The free end of a ball screw needs a support that also closes the table's frame and stops its carriage. Measure outward from the frame's end face, y from the centreline and z from the frame's underside.

- Bearing: 19 mm outside, 6 wide, 2 to 8 mm out, at z 22. It must slide as the screw grows, and the screw sets the block's final position, up to 0.15 mm off nominal.
- Frame: M4 threads 10 deep at (±42.8, 32.3) and (±35, 6.5); a 4 mm dowel standing out 6 mm at (-40, 13).
- Two rubber bumpers, 10 x 20, at (±30, 30), tips 5 mm inside the frame. They need 14 mm of free length and pass on about 3 kN together.
- Cover: rests at z 37; M3 screws at y ±21, 10 mm out.
- Outer face: M3 threads at (±23, 22) and M4 threads at (±17, 6.5) for accessories.
- Length: 20 mm at most. Quantity: 500 yearly.

The bearing has to slide and the block has to find its own place, so I separate the two. The bore is a plain 19 mm hole right through, with no shoulder. The four frame screws pass through 4.8 mm holes, which let the block float 0.4 mm until the screw has centred it. A slot 5 x 4.05 mm over the dowel then only stops it turning.

Only 5 mm of each bumper may stand out, yet 14 mm must be free to squash. Each therefore sits in a 12 mm recess 9 mm deep, with a 9.6 mm press hole 6 mm deep below it. That takes 15 mm, so the block is 17 mm thick.

It is milled from 6061-T6 flat bar and anodised black. Bore and dowel slot are cut in one set-up with the inner face, which keeps the bearing square to the frame. The underside stays 1.5 mm above the frame's, so the block never carries the table.

The model, in CadQuery:

```python
"""Idle end block. Holds the floating bearing and two bumpers; x = 0 at its outer face."""

import cadquery as cq

LENGTH = 516
WIDTH = 95
AXIS_Z = 22  # ball screw
TRAVEL = 333
OVERTRAVEL = 1  # from each end of the travel to its bumpers
MID_STROKE = LENGTH - 263
LEAD_IN = 0.5  # chamfer of bores and spigots
PITCH = {3: 0.5, 4: 0.7, 6: 1}
COUNTERBORE = {3: 6.2, 4: 8}
RUN_OUT = 3  # pitches of tap drill beyond a blind thread
DOWEL_D, DOWEL_L = 4, 12  # ISO 2338 m6
DOWEL_SLOT_W, DOWEL_SLOT_L = DOWEL_D + 0.05, DOWEL_D + 1  # in the end blocks
DOWEL_DEPTH = DOWEL_L / 2 + 0.5
IDLE_T, DRIVE_T = 17, 18  # end blocks
DRIVE_X = LENGTH - DRIVE_T
BASE_H = 37
END_SCREWS = [(side * y, z) for y, z in ((42.8, 32.3), (35, 6.5)) for side in (-1, 1)]
END_GRIP = 12
END_HOLE = 4.8  # ISO 273 coarse: an end block floats 0.4 each way until the ball screw has centred it
END_DOWEL = (-40, 13)  # one at each end clocks its block
RIB_Y = 21
COVER_SCREW_X = (7, LENGTH - 6)
COVER_THREAD = 5.5
CARRIAGE_L = 127
IDLE_D = 19
IDLE_BOTTOM, IDLE_TOP_CHAMFER, IDLE_BOTTOM_CHAMFER = 1.5, 2, 4.5
ENCODER_CIRCLE = 46  # two M3 for the optional encoder
BRAKE_SPAN, BRAKE_Z = 34, 6.5
OPTION_THREAD = 8
BUMPER_L = 20
BUMPER_HOLE = 9.6
BUMPER_Y, BUMPER_Z = 30, 30
STOP_X = [MID_STROKE + way * (TRAVEL / 2 + OVERTRAVEL + CARRIAGE_L / 2) for way in (-1, 1)]
BUMPER_FREE = DRIVE_X - STOP_X[1]  # the length that gives
BUMPER_SEAT = BUMPER_L - BUMPER_FREE
BUMPER_ROOM, BUMPER_SINK = 12, IDLE_T + BUMPER_FREE - STOP_X[0]  # in the idle block they stand in a recess, with room to bulge
COVER_SCREWS = [(x, y) for x in COVER_SCREW_X for y in (-RIB_Y, RIB_Y)]
BUMPERS = [(-BUMPER_Y, BUMPER_Z), (BUMPER_Y, BUMPER_Z)]
ENCODER_HOLES = [(-ENCODER_CIRCLE / 2, AXIS_Z), (ENCODER_CIRCLE / 2, AXIS_Z)]
BRAKE_HOLES = [(-BRAKE_SPAN / 2, BRAKE_Z), (BRAKE_SPAN / 2, BRAKE_Z)]
ON_AXIS = (0, AXIS_Z)

# faces that the holes start from
OUTER = cq.Workplane(cq.Plane(origin=(0, 0, 0), xDir=(0, -1, 0), normal=(-1, 0, 0)))
INNER = cq.Workplane("YZ", origin=(IDLE_T, 0, 0))
RECESS = cq.Workplane("YZ", origin=(IDLE_T - BUMPER_SINK, 0, 0))
TOP = cq.Workplane("XY", origin=(0, 0, BASE_H))


def tapped(places, d, depth):
    """A blind thread and the tap drill beyond it."""
    return places.cboreHole(d - PITCH[d], d, depth, depth + RUN_OUT * PITCH[d])


block = (
    cq.Workplane("XY", origin=(0, 0, IDLE_BOTTOM))
    .box(IDLE_T, WIDTH, BASE_H - IDLE_BOTTOM, centered=(False, True, False))
    .edges("|X and >Z").chamfer(IDLE_TOP_CHAMFER)
    .edges("|X and <Z").chamfer(IDLE_BOTTOM_CHAMFER)
)

block = (
    block.copyWorkplane(OUTER)
    .pushPoints(END_SCREWS)
    .cboreHole(END_HOLE, COUNTERBORE[4], IDLE_T - END_GRIP)
)
block = tapped(block.copyWorkplane(OUTER).pushPoints(ENCODER_HOLES), 3, OPTION_THREAD)
block = tapped(block.copyWorkplane(OUTER).pushPoints(BRAKE_HOLES), 4, OPTION_THREAD)

block = (
    block.copyWorkplane(INNER)
    .pushPoints([ON_AXIS])
    .cskHole(IDLE_D, IDLE_D + 2 * LEAD_IN, 90)
)
block = (
    block.copyWorkplane(INNER)
    .pushPoints([END_DOWEL])
    .slot2D(DOWEL_SLOT_L, DOWEL_SLOT_W)
    .cutBlind(-DOWEL_DEPTH)
)
block = block.copyWorkplane(INNER).pushPoints(BUMPERS).hole(BUMPER_ROOM, BUMPER_SINK)
block = (
    block.copyWorkplane(RECESS)
    .pushPoints(BUMPERS)
    .cskHole(BUMPER_HOLE, BUMPER_HOLE + 2 * LEAD_IN, 90, BUMPER_SEAT)
)

block = tapped(block.copyWorkplane(TOP).pushPoints(COVER_SCREWS[:2]), 3, COVER_THREAD)

result = block
```
